When two people carry a cleaning robot, one reaches into a pocket in its plastic front shell, and this hidden part must take that lift, up to 400 N, to the steel bulkhead behind. Measured from the bulkhead's front face, the centreline and the floor, the pocket is 160 mm wide, its back wall stays over 30 mm ahead of the bulkhead, the upper side of its ceiling is 474 mm high, and fingers pull up as far as 55 mm ahead. The bulkhead ends at 404 mm and takes M5 screws 45 mm each side at 364 and 388 mm; a camera 25 mm wide stands on its middle between 307 and 397 mm; the place is dry, and 4,000 are needed a year.

The lift acts ahead of the bulkhead, so the part is an angle: an upright on the bulkhead and an arm over the pocket's ceiling, 1 mm above it. The shell gives by that millimetre, then the steel takes the load. The arm is 152 mm wide, nearly the whole pocket, so the plastic is not pressed at one spot.

At the tip 400 N makes 400 × 53.5 = 21,400 N mm. The bend, 152 mm wide and 3 mm thick, sees 94 MPa. Below it stand two legs of 42 mm, with a gap of 32 mm for the camera. They are the weak place: 21,400/(84 × 9/6) = 170 MPa, against 235 for S235. In 2 mm sheet it would be 382 MPa, and the legs would bend.

Laser cutting and one bend make it, with four clearance holes for the screws and an e-coat.

The model, in OpenSCAD:

```openscad
// Grip bracket. Lies over the hand grip of the front shell, and takes a lift there to the bulkhead.
// The origin is on the floor and the centreline, 292 behind the bulkhead's front face; -y points forward.

$fn = 96;

GRIP_W = 160;
GRIP_Z = 471;
PLATE_3 = 3;
BULKHEAD_Y = -292;
GRIP_BOLTS = [for (s = [1, -1], z = [364, 388]) [s * 45, z]];
GRIP_TIP = [-347, GRIP_Z + 4];
TALL_CAMERA_Z = 352;

tip = GRIP_TIP[0];
under = GRIP_TIP[1];
low = GRIP_BOLTS[0][1] - 10;
half = GRIP_W / 2 - 4;
eps = 0.01;

// Points of a quarter circle, from angle a0 to angle a1.
function arc(centre, r, a0, a1) =
    let (n = $fn / 4)
    [for (i = [0 : n]) let (a = a0 + (a1 - a0) * i / n) centre + r * [cos(a), sin(a)]];

// Section (y, z) of sheet t thick, bent with an inside radius of t.
module strip(t) {
    top = under + t;
    bend = [BULKHEAD_Y - 2 * t, top - 2 * t];
    polygon(concat(
        [[BULKHEAD_Y, low]],
        arc(bend, 2 * t, 0, 90),
        [[tip, top], [tip, under]],
        arc(bend, t, 90, 0),
        [[BULKHEAD_Y - t, low]]
    ));
}

// Rectangle with rounded corners.
module box(u0, u1, v0, v1, r) {
    offset(r = r) offset(delta = -r)
        translate([u0, v0]) square([u1 - u0, v1 - v0]);
}

// Cuts a sketch (x, z) forward through the plate on the bulkhead.
module cut_plate() {
    translate([0, BULKHEAD_Y + eps, 0]) rotate([90, 0, 0])
        linear_extrude(PLATE_3 + 2 * eps) children();
}

difference() {
    translate([-half, 0, 0]) rotate([90, 0, 90])
        linear_extrude(2 * half) strip(PLATE_3);

    cut_plate() {
        for (u = [[-16, 16], [58, 90], [-90, -58]])
            box(u[0], u[1], low - 10, TALL_CAMERA_Z + 49, 4);
        for (spot = GRIP_BOLTS)
            translate(spot) circle(d = 5.5);
    }
}
```
